Job: join an air cylinder's rod end to the lifting arm of a glass handler.

- Two steel lugs, 8 thick, with 35 mm holes; their inner faces are 50 apart.
- Between them is a rod end with a 35 mm bore in a ball 43 wide, centred by spacers.
- The lugs are welded to a tube, so the width over them varies by up to about a millimetre.
- Force across the pin: 16 kN at full air pressure, and an estimated 37 kN for a moment if the load is lost.
- The rod end rocks by about 2 degrees at every lift, for years, without regular greasing.
- It must come out from either side for service, with hand tools.
- 60 a year.

Small rocking under high load wears a soft pin, so this one is C45: turned, induction hardened between the grooves and ground to 34.96 mm, which leaves 0.04 mm of play in a 35 mm hole.

A circlip at each end holds it, so it can be driven out to either side, depending on which ring is taken off. The lugs measure 66 over their outer faces. The grooves begin 0.8 mm beyond each face, to take up the variation in width. Another 4 mm of pin outside each groove supports the ring. Overall length is 78.8, with 1 mm chamfers to start it in the holes.

For bending, the lugs' middles are 29 mm from the centre, and the ball spreads its load over 43 mm. 16 kN gives about 146 N m, or 35 MPa. The momentary 37 kN gives about 80 MPa.

The model, in CadQuery:

```python
"""Lift rod pin."""

import math
import cadquery as cq

LUG_T = 8
ARM_TUBE = (80, 50, 3, 6)
RUN = 0.04
LEAD = 0.5
CIRCLIP = {16: (1, 15.2, 3.7, 2.2), 20: (1.2, 19, 4, 2.6), 25: (1.2, 23.9, 4.4, 3), 35: (1.5, 33, 5.6, 3.9)}  # DIN 471: thickness, groove, lug, back
PIN_END, END_PLAY = 4, 0.4  # beyond a circlip's groove; beside the circlip at a turned face
FORK_PLAY = 0.8  # beside each circlip of a fork: takes up 0.6 of its tube, and 0.3 of each EN 10051 sheet
LIFT_ROD_PIN = 35


def half_section(*points):
    """Half of a round piece's section, from (radius, z) corners."""
    return cq.Workplane("XZ").polyline(points).close()


def clip_groove(d, z):
    """Section of a DIN 471 groove that begins at z and runs away from z = 0."""
    thick, groove = CIRCLIP[d][:2]
    far = z + math.copysign(thick + 0.1, z)
    return half_section((groove / 2, z), (d, z), (d, far), (groove / 2, far))


def past_clip(d, play=END_PLAY):
    return play + CIRCLIP[d][0] + 0.1 + PIN_END


d = LIFT_ROD_PIN
grip = ARM_TUBE[1] + 2 * LUG_T

pin = (
    cq.Workplane("XY")
    .circle((d - RUN) / 2)
    .extrude(grip / 2 + past_clip(d, FORK_PLAY), both=True)
    .edges("%CIRCLE")
    .chamfer(2 * LEAD)
)
for side in (-1, 1):
    groove = clip_groove(d, side * (grip / 2 + FORK_PLAY))
    pin = pin.cut(groove.revolve(360, (0, 0, 0), (0, 1, 0)))

result = pin
```
